The belt drive on one side of a robot's shoulder, and the wires on the other, each need a cover; one shape should serve both sides. That makes 1600 a year. Visitors see it through glass, and 200 V wires run beneath it.

Datum: the shoulder joint's axis on the casting's rim face; x points away from the motor, whose axis is at x −110. The rim, 5 mm wide, follows R68 about the joint and R52 about the motor, joined by R220 hollows. M3 threads for the fixing lie at (21.5, ±59) and (−110, ±47). Pulleys and their screws stand 20.5 mm above the rim at the joint and 20 mm at the motor.

The rim faces are 168 mm apart and the shoulder may be 250 mm wide in all. Fitters take the covers off often.

At 1600 a year a mould pays, and the outline is the same above and below the line between the axes, so one moulding fits left and right. ABS of grade V0 doesn't feed a fire from the wires, and its colour needs no paint.

The wall is 2.5 mm, except round the screws. The sides lean by 3° to leave the mould. The roof is 29 mm high over the joint and 24 mm over the motor, which leaves 6 mm and 1.5 mm inside over the pulleys. It falls toward the front end, and an R8 edge runs round it. The shoulder becomes 226 mm wide.

Each screw sits in a notch that opens to the side, on a floor 4 mm above the rim. The heads stay low and a straight key reaches them, and the mould needs no slides. The gate is on the rim, where its mark is hidden against the casting.

The part in FreeCAD (millimetres):

```python
"""Shoulder cover."""

import math

import FreeCAD as App
import Part
from FreeCAD import Vector


def polar(radius, angle, centre=(0, 0)):
    return centre[0] + radius * math.cos(math.radians(angle)), centre[1] + radius * math.sin(math.radians(angle))


def both_sides(*spots):
    return [(x, side * y) for x, y in spots for side in (1, -1)]


def waist(a, b, radius):
    """The hollow arc that joins the lobes a and b on the right of the way from a to b."""
    span, to_a, to_b = math.dist(a[:2], b[:2]), a[2] + radius, b[2] + radius
    angle = math.atan2(b[1] - a[1], b[0] - a[0]) - math.acos((span**2 + to_a**2 - to_b**2) / (2 * span * to_a))
    return (*polar(to_a, math.degrees(angle), a), -radius)


def waisted(a, b, radius):
    return [a, waist(a, b, radius), b, waist(b, a, radius)]


DRAFT = 1.5
SLOPE = math.tan(math.radians(DRAFT))
COVER_WALL = 2.5
COVER_DRAFT = 3
NOTCH_RADIUS = 3.8
NOTCH_FLOOR = 4
CLEARANCE = 3.4
BELT_SPAN = 110
SHOULDER_RADIUS = 68
LOBE_RADIUS = 52
SHOULDER_COVER_HEIGHT = 29
J2_MOTOR = -BELT_SPAN
SHOULDER_COVER = waisted((J2_MOTOR, 0, LOBE_RADIUS), (0, 0, SHOULDER_RADIUS), 220)
SHOULDER_COVER_HOLES = both_sides(polar(SHOULDER_RADIUS - 5, 70), polar(LOBE_RADIUS - 5, 90, (J2_MOTOR, 0)))
SHOULDER_COVER_ROOF = [
    (-170, SHOULDER_COVER_HEIGHT - 5),
    (-82, SHOULDER_COVER_HEIGHT - 5),
    (-58, SHOULDER_COVER_HEIGHT),
    (30, SHOULDER_COVER_HEIGHT),
    (80, SHOULDER_COVER_HEIGHT - 9),
]
SHOULDER_COVER_EDGE = 8


def arcs_of(outline, inset=0):
    """Each arc of an outline as (centre, radius, first angle, last angle)."""
    arcs = [(x, y, r - inset) for x, y, r in outline]
    normals = []
    for a, b in zip(arcs, arcs[1:] + arcs[:1]):
        lean = math.acos(round((a[2] - b[2]) / math.dist(a[:2], b[:2]), 12))
        normals.append(math.degrees(math.atan2(b[1] - a[1], b[0] - a[0]) - lean))
    return [((x, y), r, first, first + (last - first) % 360 - 360 * (r < 0))
            for (x, y, r), first, last in zip(arcs, normals[-1:] + normals, normals)]


def profile(outline, inset=0, height=0):
    ends = [[Vector(*polar(r, angle, centre), height) for angle in (first, (first + last) / 2, last)]
            for centre, r, first, last in arcs_of(outline, inset)]
    edges = []
    for arc, following in zip(ends, ends[1:] + ends[:1]):
        edges.append(Part.Arc(*arc).toShape())
        if arc[2].distanceToPoint(following[0]) > 1e-3:
            edges.append(Part.LineSegment(arc[2], following[0]).toShape())
    return Part.Wire(edges)


def tapered(outline, rows):
    """A loft of one outline through rows (height, inset)."""
    return Part.makeLoft([profile(outline, inset, height) for height, inset in rows], True, True)


def under_roof(roof, radius):
    """All the room under a roof line whose bends are rounded."""
    line = [Vector(along, -400, height) for along, height in roof]
    edges = []
    last = line[0]
    for before, corner, after in zip(line, line[1:], line[2:]):
        back = (before - corner).normalize()
        onward = (after - corner).normalize()
        half = back.getAngle(onward) / 2
        start = corner + back * (radius / math.tan(half))
        middle = corner + (back + onward).normalize() * (radius / math.sin(half) - radius)
        end = corner + onward * (radius / math.tan(half))
        edges.append(Part.LineSegment(last, start).toShape())
        edges.append(Part.Arc(start, middle, end).toShape())
        last = end
    corners = [last, line[-1], Vector(line[-1].x, -400, -1), Vector(line[0].x, -400, -1), line[0]]
    edges += [Part.LineSegment(a, b).toShape() for a, b in zip(corners, corners[1:])]
    return Part.Face(Part.Wire(edges)).extrude(Vector(0, 800, 0))


def sideways(spot):
    return 90 if spot[1] > 0 else -90


def cover_body(wall=0):
    """A cover as a solid lump, or with a wall the room inside it."""
    top, lean = SHOULDER_COVER_HEIGHT + 1, math.tan(math.radians(COVER_DRAFT))
    body = tapered(SHOULDER_COVER, [(0, wall), (top, wall + lean * top)])
    roof = [(along, height - wall) for along, height in SHOULDER_COVER_ROOF]
    body = body.common(under_roof(roof, 40)).removeSplitter()

    # the rim of the roof, without the lines that cross the roof along y
    rim = [e for e in body.Edges if e.BoundBox.ZMin > 10 and e.BoundBox.XLength > 1]
    body = body.makeFillet(SHOULDER_COVER_EDGE - wall, rim)

    radius = NOTCH_RADIUS + 0.8 * wall
    for spot in SHOULDER_COVER_HOLES:
        notch = [(*spot, radius), (*polar(14, sideways(spot), spot), radius + 1)]
        body = body.cut(tapered(notch, [(-1 if wall else NOTCH_FLOOR, 0), (top, -SLOPE * top)]))
        if not wall:
            body = body.cut(Part.makeCone(CLEARANCE / 2, (CLEARANCE + 0.2) / 2, NOTCH_FLOOR, Vector(*spot, 0)))
    return body.removeSplitter()


shell = cover_body().cut(cover_body(COVER_WALL))

result = shell.removeSplitter()
Part.show(result)
```
